An installer brings up to two copper earth wires, 14 to 3 AWG (at most about 6.6 mm across), down the left wall of a steel switch box and clamps them to a terminal that bonds the box; it carries current only in a fault. The terminal sits on a flat, painted steel pan under one M5 x 8 hexagon screw, 8 mm across flats, with a toothed washer 10 mm across and 0.6 thick, and the pan's thread is 4.5 mm deep. From that screw's axis, the wires come from the left, where 48 mm are free, and a moulded base stands 10.2 mm to the right; each wire is held by an M8 x 12 set screw turned from the front, with a dog point 5.5 mm across and 4.3 long, and 3,000 terminals are needed a year.

Two wires and a single fixing screw suggest a symmetrical part: a clamp block at each end and a thin bridge between them for the screw. Each wire has its own M8 screw, so one can be changed without loosening the other.

The bores run across the part, because the wires arrive from the left. They are 7 mm wide, enough for 3 AWG. The part is 12 mm wide, which supports the 10 mm washer and leaves 4.2 mm to the moulded base.

The bridge is 3 mm thick. With the washer, that leaves 4.4 mm of the 8 mm screw for the pan's 4.5 mm thread. The blocks stand 22 mm apart, so a socket fits over the hexagon head. They are 18 mm high and have 7.5 mm of M8 thread above the bore. The screw's dog point has no thread, so on a 6.6 mm wire only about 3 mm is engaged at first, and more as the strands flatten. That is enough: 5.6 N m, usual for 3 AWG under a slotted screw, presses with about 3.5 kN, which puts some 60 MPa of shear on the aluminium thread, and 6061-T6 bears about 200. The thread ends 2.5 mm above the bore's floor, and only the screw's dog point goes deeper: a plain M8 screw would leave a 14 AWG wire, 1.6 mm thick, loose.

It is 6061-T6, sawn from bar, milled, drilled and tapped. Tin plating protects the aluminium where it touches copper and steel. The pan must be masked under the terminal and in its M5 thread before it is painted, because paint there would spoil the bond.

CAD program (OpenSCAD, mm):

```openscad
// Ground lug.

$fn = 96;

LUG_W = 12;
LUG_H = 18;
LUG_TANG = 3;
LUG_REACH = 17;
LUG_BORE = 7;  // takes 14 to 3 AWG
LUG_TAP = 12;
LUG_WIRE = LUG_TANG + LUG_BORE / 2 + 0.5;  // height of the wire's axis
eps = 0.01;

module hole(y, d, z0 = -10, z1 = 10) {
    translate([0, y, z0])
        cylinder(d = d, h = z1 - z0);
}

// Extrudes a (y, z) profile along x, about the origin.
module across(width) {
    rotate([90, 0, 90])
        linear_extrude(height = width, center = true)
            children();
}

module ground_lug_section() {
    near = LUG_REACH - LUG_W / 2;
    far = LUG_REACH + LUG_W / 2;
    polygon([
        [far, 0], [far, LUG_H], [near, LUG_H], [near, LUG_TANG],
        [-near, LUG_TANG], [-near, LUG_H], [-far, LUG_H], [-far, 0]
    ]);
}

module wire_screw_hole(y) {
    hole(y, 8, LUG_H - LUG_TAP, LUG_H + eps);
    hole(y, 6.8, LUG_H - LUG_TAP - 2, LUG_H + eps);
}

difference() {
    across(LUG_W) ground_lug_section();
    for (y = [-LUG_REACH, LUG_REACH]) {
        across(LUG_W + 2 * eps)
            translate([y, LUG_WIRE]) circle(d = LUG_BORE);
        wire_screw_hole(y);
    }
    hole(0, 5.5);
}
```
